Your part joins a rotor mount to the side of a 30 mm square beam on a small unmanned aircraft. Datum: the beam's outer bottom edge, at the rotor's centreline.

- The beam's outer face has 3.3 mm rivet holes at 38 mm left, 0 and 38 mm right, in two rows, 8 and 23 mm up.
- Two motor carriers come up from below against a level face at datum height. Each takes two 3.2 mm rivets, at 24 and 39 mm to its side and 16 mm out from the beam.

Rotor thrust presses the carriers up against the beam itself, so you carry mainly the hanging load: 40 N down in a hard landing, centred 25 mm out from the beam. Motor torque is 1.3 N m at its peak. Eight pieces a year, used outdoors in the dry.

A face against the beam and a level face square to it make an angle, and stock 30 x 30 x 2 mm in 6063-T6 matches the beam's height. I saw it to 92 mm, which leaves 7 mm beyond the centres of the outermost rivets, and drill it in a jig.

The landing load tries to peel the upright leg off the beam about its bottom edge: 40 N x 25 mm = 1,000 N mm. Rivets in the upper row resist at 23 mm, so they share 43 N, about 15 N each. In the lower row they would share 125 N. I therefore rivet the upper row and drill the lower one as a spare for repairs. Four more holes in the level leg take the carriers. The piece is symmetrical about its middle, so one drawing serves every rotor.

CAD program (CadQuery, mm):

```python
"""Shelf angle."""

import cadquery as cq

RIVET_HOLE = 3.3
ANGLE, ANGLE_T = 30, 2
SHELF_L = 92
SHELF_HOLES_X, SHELF_RIVET_Z, SHELF_SPARE_Z = (-38, 0, 38), 23, 8
CHEEK_RIVETS_X, CHEEK_RIVET_Y = (24, 39), -16
SIDES = (-1, 1)


def angle_section(a, b):
    """Equal angle with its heel at the origin; a and b are the signs of its legs."""
    return [(a * x, b * y) for x, y in [(0, 0), (ANGLE, 0), (ANGLE, ANGLE_T), (ANGLE_T, ANGLE_T), (ANGLE_T, ANGLE), (0, ANGLE)]]


shelf_holes = (
    cq.Workplane("XZ")
    .pushPoints([(x, z) for x in SHELF_HOLES_X for z in (SHELF_RIVET_Z, SHELF_SPARE_Z)])
    .circle(RIVET_HOLE / 2)
    .extrude(2 * ANGLE_T)
)
cheek_holes = (
    cq.Workplane("XY")
    .pushPoints([(s * x, CHEEK_RIVET_Y) for s in SIDES for x in CHEEK_RIVETS_X])
    .circle(RIVET_HOLE / 2)
    .extrude(2 * ANGLE_T)
)

shelf = (
    cq.Workplane("YZ")
    .polyline(angle_section(-1, 1))
    .close()
    .extrude(SHELF_L / 2, both=True)
    .cut(shelf_holes)
    .cut(cheek_holes)
)

result = shelf
```
